Wanted: the middle body of a 40 mm square servo motor, which grips the stator and passes about 31 W of heat outward. Stations are from its rear face. The laminated stator is Ø35.04 and lies from 1.8 to 31.8 mm; it must not turn at 0.95 N m. A rear bracket enters with a Ø34.97 spigot 1.2 mm long. At the front, 36 mm on, a flange enters with a Ø34.57 spigot 1.4 mm long. Two M3 tie screws run the whole length at opposite corners on a 46 mm circle. At the other two corners, M4 mounting screws with Ø7 heads, on the same circle, must be reached from behind along the motor's side. The protective earth passes through this part from bracket to flange and stator. It works indoors in oily dust, and 10,000 are made yearly.

Its section is the same from end to end, so I extrude it in 6063-T6, saw it and bore it. The die is cheap and the metal carries heat well.

Two corners are channels that start 12.2 mm from the centre lines, with a 4 mm inner radius, for the mounting screws and their driver. The other two stay full, with Ø3.4 holes for the tie screws.

The bore is Ø35, so the stator is 0.04 mm oversize and the frame goes on hot. That stretches it by 0.04 / 35, about 80 MPa on average. The wall is 2.5 mm at the flats and only 1.4 mm behind the channels, where I expect about 100 MPa. Aluminium outgrows the steel stack by 0.0004 mm a degree on this diameter, so 80 degrees of warming leave only 0.008 mm of the grip. A heat-resistant retaining compound therefore goes between them too; 0.95 N m asks only 0.02 MPa of it. At 31.8 mm the bore steps down to Ø34.6, and that edge stops the stack, while the smaller bore centres the flange.

The outside is anodised black. Bore and end faces stay bare, because they carry the earth.

The model, in FreeCAD:

```python
"""Motor frame: z = 0 at its rear face, z toward the flange.

FRAME_Z, STACK_Z and STACK_TOP alone are counted from the motor's mounting face, 8 mm in front of the frame.
"""

import math
import FreeCAD as App
import Part
from FreeCAD import Vector

EDGE = 0.3  # lead-in at both ends of the bore
CLEARANCE = {2: 2.2, 2.5: 2.7, 3: 3.4, 4: 4.5}
GEAR_CORNER_D = 56
MOTOR_PCD = 46
MOTOR_SQUARE = 40
MOTOR_CORNER_R = 1.5
NOTCH_AT, NOTCH_R, NOTCH_EDGE_R = 12.2, 4, 1.8  # the corner channels
MOUNT_CORNERS, TIE_CORNERS = (45, 225), (135, 315)
STATOR_D = 35
FLANGE_L = 8
FLANGE_SPIGOT_D = 34.6
FRAME_L = 36
FRAME_Z = -FLANGE_L - FRAME_L
STACK_Z, STACK_L = -42.2, 30
STACK_TOP = STACK_Z + STACK_L
FRAME_BORE = [(STATOR_D, 0, EDGE), (STATOR_D, STACK_TOP - FRAME_Z), (FLANGE_SPIGOT_D, STACK_TOP - FRAME_Z), (FLANGE_SPIGOT_D, FRAME_L, EDGE)]


def polar(radius, angle):
    return radius * math.cos(math.radians(angle)), radius * math.sin(math.radians(angle))


def bore_profile(points):
    """The (diameter, z) corners of a bore, with its chamfers written out."""
    return chamfered([(2 * GEAR_CORNER_D, points[0][1]), *points, (2 * GEAR_CORNER_D, points[-1][1])])[1:-1]


def chamfered(points):
    out = []
    for k, (d, z, *size) in enumerate(points):
        if not size:
            out.append((d, z))
            continue
        for near in (points[k - 1], points[k + 1]):
            way = Vector((near[0] - d) / 2, near[1] - z, 0).normalize() * size[0]
            out.append((d + 2 * way.x, z + way.y))
    return out


def half_section(corners):
    """The face of a closed (diameter, z) outline, to be revolved about z."""
    points = [Vector(d / 2, 0, z) for d, z in corners]
    return Part.Face(Part.makePolygon(points + points[:1]))


def to_axis(corners):
    return half_section([(0, corners[0][1]), *corners, (0, corners[-1][1])])


def motor_corners(notched, square=MOTOR_SQUARE):
    """(x, y, radius) round the motor's square, with a channel at the corners named by their angle."""
    half, corners = square / 2, []
    for angle in (45, 135, 225, 315):
        own = [(half, NOTCH_AT, NOTCH_EDGE_R), (NOTCH_AT, NOTCH_AT, NOTCH_R), (NOTCH_AT, half, NOTCH_EDGE_R)] if angle in notched else [(half, half, MOTOR_CORNER_R)]
        turn = App.Rotation(Vector(0, 0, 1), angle - 45)
        for x, y, radius in own:
            spot = turn.multVec(Vector(x, y, 0))
            corners.append((spot.x, spot.y, radius))
    return corners


def rounded_outline(corners):
    """A polygon of (x, y, radius) corners."""
    points = [Vector(x, y, 0) for x, y, radius in corners]
    arcs = []
    for k, (x, y, radius) in enumerate(corners):
        corner = points[k]
        back = (points[k - 1] - corner).normalize()
        ahead = (points[(k + 1) % len(points)] - corner).normalize()
        half_angle = back.getAngle(ahead) / 2
        reach = radius / math.tan(half_angle)
        middle = (back + ahead).normalize() * (radius / math.sin(half_angle) - radius)
        arcs.append((corner + back * reach, corner + middle, corner + ahead * reach))
    edges = []
    for k, (start, middle, end) in enumerate(arcs):
        edges.append(Part.Arc(start, middle, end).toShape())
        edges.append(Part.LineSegment(end, arcs[(k + 1) % len(arcs)][0]).toShape())
    return Part.Face(Part.Wire(edges))


frame = rounded_outline(motor_corners(MOUNT_CORNERS)).extrude(Vector(0, 0, FRAME_L))
frame = frame.cut(to_axis(bore_profile(FRAME_BORE)).revolve(Vector(0, 0, 0), Vector(0, 0, 1), 360))
for angle in TIE_CORNERS:
    x, y = polar(MOTOR_PCD / 2, angle)
    frame = frame.cut(Part.makeCylinder(CLEARANCE[3] / 2, FRAME_L, Vector(x, y, 0)))

result = frame
Part.show(result)
```
